A hand turns this bar 90° to lock or free the plug of a glove-box port, and carries the plug by it. The bar's ends slide up ramps onto two opposite seats, 82 to 92 mm from the pivot, in a bore of 92 mm radius; below the seats' plane, the plug's face lies at 16 mm and the end of its 34 mm hub at 3.6 mm. Through that hub comes an 8 mm spindle, whose shoulder ends 3 mm below the plane and whose M6 thread is 11 mm long, and the hub's end has a half-circle slot between radii 7.5 and 15 mm, 5 mm deep. Locked, the bar pulls the plug with 50 N, and turning takes up to 1.5 N m; 300 a year.

Fingers must get under the bar although its ends lie close to the plug, so it is an arch. It is 180 mm long, which leaves 2 mm to the bore at each end, and rises to 30 mm. At 40 mm from the pivot there is about 29 mm between arch and plug.

Cast polyurethane suits this curved shape and runs dry on the ramps. The bar is 40 mm wide at its ends and 32 mm at the waist.

Each end carries 25 N at about 86 mm. At the hub's edge the 11 mm thick arch sees 25 x 69 / (33 x 11² / 6) = 2.6 MPa. A small rib stiffens each heel, where the arch meets the flat end.

The hub reaches 3 mm below the seats' plane, to the spindle's shoulder, and is tapped M6, 13 mm deep. A 90° dog, 4 mm high, runs in the plug's 180° slot, so the slot's ends stop the bar after 90°.

CAD program (CadQuery, mm):

```python
"""Grip bar."""

import cadquery as cq

BAR_R, BAR_W, BAR_WAIST, BAR_END, BAR_RISE = 90, 40, 32, 8, 30
HUB_D = 34
HUB_DROP = 3
DOG_R = (8, 14.5)
DOG_H = 4


def bore(d, start, length):
    return cq.Workplane("XY", origin=start).circle(d / 2).extrude(length)


def bar_casting():
    heel, waist = BAR_R - 18, 58
    body = (
        cq.Workplane("XZ")
        .moveTo(heel, BAR_END)
        .lineTo(BAR_R, BAR_END)
        .lineTo(BAR_R, 0)
        .lineTo(heel - 4, 0)
        .threePointArc((0, BAR_RISE - 11), (4 - heel, 0))
        .lineTo(-BAR_R, 0)
        .lineTo(-BAR_R, BAR_END)
        .lineTo(-heel, BAR_END)
        .threePointArc((0, BAR_RISE), (heel, BAR_END))
        .close()
        .extrude(BAR_W / 2, both=True)
    )
    body = body.intersect(cq.Workplane("XY").circle(BAR_R).extrude(BAR_RISE + 1))

    side = (
        cq.Workplane("XY")
        .moveTo(-waist, BAR_W / 2)
        .threePointArc((0, BAR_WAIST / 2), (waist, BAR_W / 2))
        .lineTo(waist, BAR_W)
        .lineTo(-waist, BAR_W)
        .close()
        .extrude(BAR_RISE + 1)
    )
    body = body.cut(side).cut(side.mirror("XZ"))

    # a rib stiffens each heel
    rib = (
        cq.Workplane("XZ")
        .polyline([
            (waist - 4, BAR_END + 2),
            (heel, BAR_END - 1),
            (BAR_R - 9, BAR_END - 1),
            (BAR_R - 9, BAR_END + 1),
            (waist - 4, BAR_END + 9),
        ])
        .close()
        .extrude(1.5, both=True)
    )
    body = body.union(rib).union(rib.mirror("YZ"))

    hub = (
        cq.Workplane("XY", origin=(0, 0, -HUB_DROP))
        .circle(HUB_D / 2)
        .extrude(BAR_RISE - 9 + HUB_DROP)
    )

    # the dog
    quarter = (
        cq.Workplane("XY")
        .box(HUB_D, HUB_D, DOG_H, centered=False)
        .translate((0, -HUB_D, -HUB_DROP - DOG_H))
    )
    dog = (
        cq.Workplane("XY", origin=(0, 0, -HUB_DROP - DOG_H))
        .circle(DOG_R[1])
        .circle(DOG_R[0])
        .extrude(DOG_H)
        .intersect(quarter)
    )
    return body.union(hub).union(dog)


result = (
    bar_casting()
    .cut(bore(6, (0, 0, -HUB_DROP), 13))
    .cut(bore(5, (0, 0, -HUB_DROP), 16))
)
```
